The rotor of a fishing reel carries the bail and wraps line round the spool. Origin: its rear clamping face on the axis; z forward, x through the bail pivots.

- Drive: 6 mm spindle with flats 5.2 mm apart; the clamping nut's face is at z 4.6.
- Fixed parts behind it fill a 17 mm radius; a flange ends at z −19.8, and a ramp on it, at 22 to 24 mm radius, rises to z −15.5.
- The spool's skirt, 42.6 mm inside and 45 mm outside, comes back to z −5.9.
- Bail hubs at z 14.2: bore 5 mm, from x ±31.1 to ±34.2, under screw heads. Each has an inward lug 2.2 mm deep, between 3.2 and 6 mm radius, 50 degrees wide. The bail turns 110 degrees and must be stopped.
- One arm houses a 4.5 mm spring, seated 25 mm behind the pivot; the other a 1.5 mm wire lever sliding 8 mm, its tail reaching in to x −20.8 at y 5.3, and a balance weight.
- A cover closes each arm, held by a 2 mm tapping screw at y 2.2, z −8.3. Another such screw, in the web at y 7, keeps the nut from turning.
- Load: 57 N at x 36.7, z 34.2.
- Wet use; 100,000 a year.

One moulding in PA6-GF30, painted, replaces a cup, two arms and their pivots. Glass-filled nylon is chosen because the arms must be light yet carry 57 N at their ends.

The spool's skirt dips between the inner cup and the arms. The cup is therefore at most 40.4 mm across, and the arms start outside the skirt. Gussets join them below it and stop 0.9 mm short of the skirt at its innermost point. Pads on the arms' inner sides add stiffness where the skirt leaves room.

Each pivot is a moulded boss of 4.85 mm, 0.1 mm longer than the hub needs, so the screw clamps the boss and the hub stays free. A curved slot round it takes the lug, and its ends stop the bail. Its corners are rounded by 0.8 mm, because every snap lands there.

Pockets open outward for spring, lever and weight, so side slides can form them. The hub's bore has two flats, which carry the drive instead of the nut.

The model, in FreeCAD:

```python
"""Rotor. Here z counts from the reel's origin, 25.8 mm behind the rear clamping face."""

import FreeCAD as App
import Part
from FreeCAD import Vector
from math import cos, hypot, radians, sin, tan

ORIGIN, X, Z = Vector(0, 0, 0), Vector(1, 0, 0), Vector(0, 0, 1)
PILOT = 1.6
PINION_D = 6
PINION_FLATS = 5.2
SLEEVE_TOP = 25.3
ROTOR_WASHER_T = 0.5
ROTOR_BACK, ROTOR_SEAT, WEB_Z, ROTOR_NUT_Z, CUP_TOP, GUSSET_Z, LOCK_Y = 6.5, SLEEVE_TOP + ROTOR_WASHER_T, 27.4, 30.4, 38, 19, 7
ARM_X, POCKET_X, WELL_X = 31, 27.9, 26.3  # an arm's face, its pocket, and the well in that for spring or weight
POCKET = [(-6.8, 5), (7, 5), (7, 37), (6, 40), (0, 38), (-4.3, 36.1), (-6.8, 25)]  # (y, z)
WELL = [(-6.8, 14), (2.6, 14), (2.6, 37.4), (-1, 37.4), (-4.3, 36.1), (-6.8, 25)]
SPRING_WELL = [(2, 21.5), (2.6, 21.5), (6.7, 34), (6.7, 37), (5.9, 39.4), (2.6, 39.4), (1.6, 37.4)]
ARM_PAD = [(13, 23.5, -7, 7.6), (39, 24.4, -4.6, 7), (45.5, 26.1, -2, 2.5)]  # stiffens an arm on its inner side (z, x, from y, to y)
ARM_SEAT = [(26.1, 4), (ARM_X, 24), (ARM_X, 50)]  # the faces that carry an arm cover (x, z)
ARM_EDGE = [(-35, 14.6), (-18, 16, 14), (-8.6, 25, 16), (-7.3, 47.3, 7), (7.9, 47.3, 7), (8.8, 21, 8), (16, 15, 8), (35, 14.6)]  # (y, z)
ARM_SCREW = Vector(32.4, 2.2, 17.5)
PIVOT_Z = 40
PIVOT_D = 5
PIVOT_BOSS_X = 34.3
LUG, LUG_INNER, LUG_OUTER, LUG_CORNER, LUG_PLAY = (256, 306), 3.2, 6, 0.6, 0.2  # a lug on each hub stops the bail as it snaps shut
BAIL_OPEN = 110
TRIP_D = 1.5
PIN_R = 5
LEDGE_T = 2
TOGGLE_PIN, TRIP_PIN = (Vector(x, PIN_R * sin(radians(a)), PIVOT_Z + PIN_R * cos(radians(a))) for x, a in ((28.65, 92), (-28.8, 24)))
TOGGLE_SEAT = Vector(TOGGLE_PIN.x, -3.2, 15)
TRIP_TAIL = Vector(TRIP_PIN.x, 5.3, 15.4)
TOGGLE_WAY = (TOGGLE_SEAT - TOGGLE_PIN).normalize()


def outline(corners):
    """A face through corners (u, v) or (u, v, radius); the first corner is sharp."""
    points = [Vector(c[0], c[1], 0) for c in corners]
    edges = []
    end = points[0]
    for i in range(1, len(corners)):
        at = points[i]
        if len(corners[i]) == 3:
            radius = corners[i][2]
            back = (points[i - 1] - at).normalize()
            onward = (points[(i + 1) % len(points)] - at).normalize()
            half = back.getAngle(onward) / 2
            start = at + back * (radius / tan(half))
            middle = at + (back + onward).normalize() * (radius / sin(half) - radius)
            stop = at + onward * (radius / tan(half))
            edges.append(Part.LineSegment(end, start).toShape())
            edges.append(Part.Arc(start, middle, stop).toShape())
            end = stop
        else:
            edges.append(Part.LineSegment(end, at).toShape())
            end = at
    edges.append(Part.LineSegment(end, points[0]).toShape())
    return Part.Face(Part.Wire(edges))


def polar(radius, angle):
    return Vector(radius * cos(radians(angle)), radius * sin(radians(angle)), 0)


def upright(sketch, y=0):
    """Stands a sketch (x, z) up at y."""
    sketch.Placement = App.Placement(Vector(0, y, 0), App.Rotation(X, 90))
    return sketch


def lathed(profile):
    """Revolves a profile (radius, height) about Z."""
    return upright(outline(profile)).revolve(ORIGIN, Z, 360)


def boss(at, way, d, length, draft=0):
    """A round boss, or the tool for a bore, that narrows by its draft along way."""
    if draft:
        return Part.makeCone(d / 2, d / 2 - length * tan(radians(draft)), length, at, way)
    return Part.makeCylinder(d / 2, length, at, way)


def block(at, length, width, height, draft):
    """A block (x, y, z) on the centre of its base, that narrows by its draft upward."""
    x, y, inset = length / 2, width / 2, height * tan(radians(draft))
    wedge = Part.makeWedge(-x, 0, -y, inset - y, inset - x, x, height, y, y - inset, x - inset)
    wedge.Placement = App.Placement(at, App.Rotation(X, 90))
    return wedge


def across(x, sketch, length):
    """Extrudes a sketch (y, z) along X from x."""
    sketch.Placement = App.Placement(Vector(x, 0, 0), App.Rotation(Vector(1, 1, 1), 120))
    return sketch.extrude(Vector(length, 0, 0))


def keyed_hole(d, flats, z, depth):
    """The tool for a bore with two flats."""
    hole = Part.makeCylinder(d / 2, depth, Vector(0, 0, z))
    return hole.common(Part.makeBox(flats, d + 1, depth, Vector(-flats / 2, -(d + 1) / 2, z)))


def sector(inner, outer, start, end):
    """A ring sector round the bail pivot (y, z); angles run from +Z toward +Y."""
    first, middle, last = 90 - end, 90 - (start + end) / 2, 90 - start
    wire = Part.Wire([
        Part.LineSegment(polar(inner, first), polar(outer, first)).toShape(),
        Part.Arc(polar(outer, first), polar(outer, middle), polar(outer, last)).toShape(),
        Part.LineSegment(polar(outer, last), polar(inner, last)).toShape(),
        Part.Arc(polar(inner, last), polar(inner, middle), polar(inner, first)).toShape(),
    ])
    return Part.Face(wire.translated(Vector(0, PIVOT_Z, 0)))


def over_arm_seat():
    """All that lies outside the seat of the arm cover."""
    return upright(outline([*ARM_SEAT, (55, 50), (55, 4)]), 30).extrude(Vector(0, -60, 0))


def bail_slot():
    """The slot whose ends stop the bail."""
    slot = across(POCKET_X, sector(LUG_INNER - LUG_PLAY, LUG_OUTER + LUG_PLAY, LUG[0], LUG[1] + BAIL_OPEN), 4)
    corners = [e for e in slot.Edges if abs(e.tangentAt(e.FirstParameter).x) > 0.9]
    return slot.makeFillet(LUG_CORNER + LUG_PLAY, corners)


def trip_slot(x):
    return block(Vector(x, TRIP_TAIL.y, ROTOR_BACK - 1), 10.4, TRIP_D + 0.6, TRIP_TAIL.z - ROTOR_BACK + 2.2, 0.6)


def on_outer_rim(edge):
    """True for the sloping edges on the outside of the cup and its arms."""
    middle = edge.getParameterByLength(edge.Length / 2)
    at, way = edge.valueAt(middle), edge.tangentAt(middle)
    return at.z > 14.3 and hypot(at.x, at.y) > 30 and abs(at.y) > 1 and abs(way.z) > 1e-4


def paired(shape):
    """A shape for one arm, and its mirror image for the other."""
    return [shape, shape.mirror(ORIGIN, X)]


def make_rotor():
    cup = lathed([(25.5, ROTOR_BACK), (28, ROTOR_BACK, 1.6), (29.3, 10), (29.8, 10.2), (30.8, 12.5, 8), (32, 24, 40), (32, 49), (27.7, 49), (27.4, 23, 20), (25.6, 14, 2.5), (19, 14), (19, 12), (25.3, 12, 1)])
    cup = cup.fuse(paired(upright(outline([(26, 14), (26.5, 49), (28.5, 49), (28.5, 14)]), 12).extrude(Vector(0, -24, 0))))
    cup = cup.common(across(-35, outline([(-35, 0), *ARM_EDGE, (35, 0)]), 70)).removeSplitter()
    cup = cup.makeFillet(1.6, [e for e in cup.Edges if on_outer_rim(e)])
    cup = cup.fuse(
        lathed([(0, ROTOR_SEAT), (6.4, ROTOR_SEAT), (7.4, WEB_Z), (17.4, WEB_Z, 1.5), (17.7, 12, 0.8), (22, 12), (22, 14), (20.2, 14, 1.2), (19.8, CUP_TOP), (18.4, CUP_TOP),
                (18.2, ROTOR_NUT_Z, 0.6), (0, ROTOR_NUT_Z)])
    )
    pad = [
        Part.makePolygon([Vector(x, y0, z), Vector(27, y0 - 2, z), Vector(27, y1 + 1, z), Vector(x, y1, z), Vector(x, y0, z)])
        for z, x, y0, y1 in ARM_PAD
    ]
    cup = cup.fuse(paired(Part.makeLoft(pad, True, True)))
    for y, width in ((TRIP_TAIL.y, 5.2), (-5.4, 2.4)):  # gussets against the line's pull
        cup = cup.fuse([block(Vector(x, y, 13), 8, width, GUSSET_Z - 13, 1) for x in (22.2, -22.2)])
    cup = cup.fuse(boss(Vector(0, LOCK_Y, ROTOR_NUT_Z), -Z, 4.6, ROTOR_NUT_Z - ROTOR_SEAT, 1))

    # both arms
    cup = cup.cut(paired(over_arm_seat()))
    for tool in (  # pocket for toggle or trip lever, and the slot whose ends stop the bail
        across(POCKET_X, sector(4, 6, 80, 110), 4),
        across(POCKET_X, sector(2, 6, 100, 200), 4),
        across(POCKET_X, outline(POCKET), 4),
        bail_slot(),
    ):
        cup = cup.cut(paired(tool))
    cup = cup.cut(paired(across(WELL_X, outline(WELL), 2)))
    cup = cup.fuse(paired(boss(Vector(POCKET_X, 0, PIVOT_Z), X, PIVOT_D - 0.15, PIVOT_BOSS_X - POCKET_X)))
    cup = cup.cut(paired(boss(Vector(PIVOT_BOSS_X, 0, PIVOT_Z), -X, 2, 8.6)))
    cup = cup.fuse(paired(boss(Vector(WELL_X, ARM_SCREW.y, ARM_SCREW.z), X, 4, ARM_X - WELL_X)))
    cup = cup.cut(paired(boss(ARM_SCREW, -X, PILOT, 6.8)))
    cup = cup.cut([trip_slot(x) for x in (25.3, -25.3)])

    cup = cup.cut(across(WELL_X, outline(SPRING_WELL), 2))  # roller's side: room and ledge for the toggle spring
    seat = App.Placement(TOGGLE_SEAT, App.Rotation(Z, TOGGLE_WAY))
    ledge = Part.makeBox(4.5, 5, LEDGE_T, Vector(WELL_X - TOGGLE_SEAT.x, -2.5, 0))
    ledge.Placement = seat
    cup = cup.fuse(ledge)
    notch = Part.makeBox(3, 2, 3, Vector(POCKET_X - TOGGLE_SEAT.x, -1, LEDGE_T / 2 - 1.5))
    notch.Placement = seat
    cup = cup.cut(notch)
    cup = cup.cut(across(-POCKET_X, sector(PIVOT_D / 2 - 0.05, LUG_OUTER + LUG_PLAY, 0, 105), -4))  # holder's side: room for the trip lever; the cover's screw clamps the weight
    cup = cup.cut(boss(Vector(0.2 - ARM_X, ARM_SCREW.y, ARM_SCREW.z), -X, 4.2, 1))
    cup = cup.cut(keyed_hole(PINION_D + 0.1, PINION_FLATS + 0.1, ROTOR_SEAT, 5))
    cup = cup.cut(boss(Vector(0, LOCK_Y, ROTOR_NUT_Z), -Z, PILOT, 5))
    return cup.removeSplitter()


result = make_rotor()
Part.show(result)
```
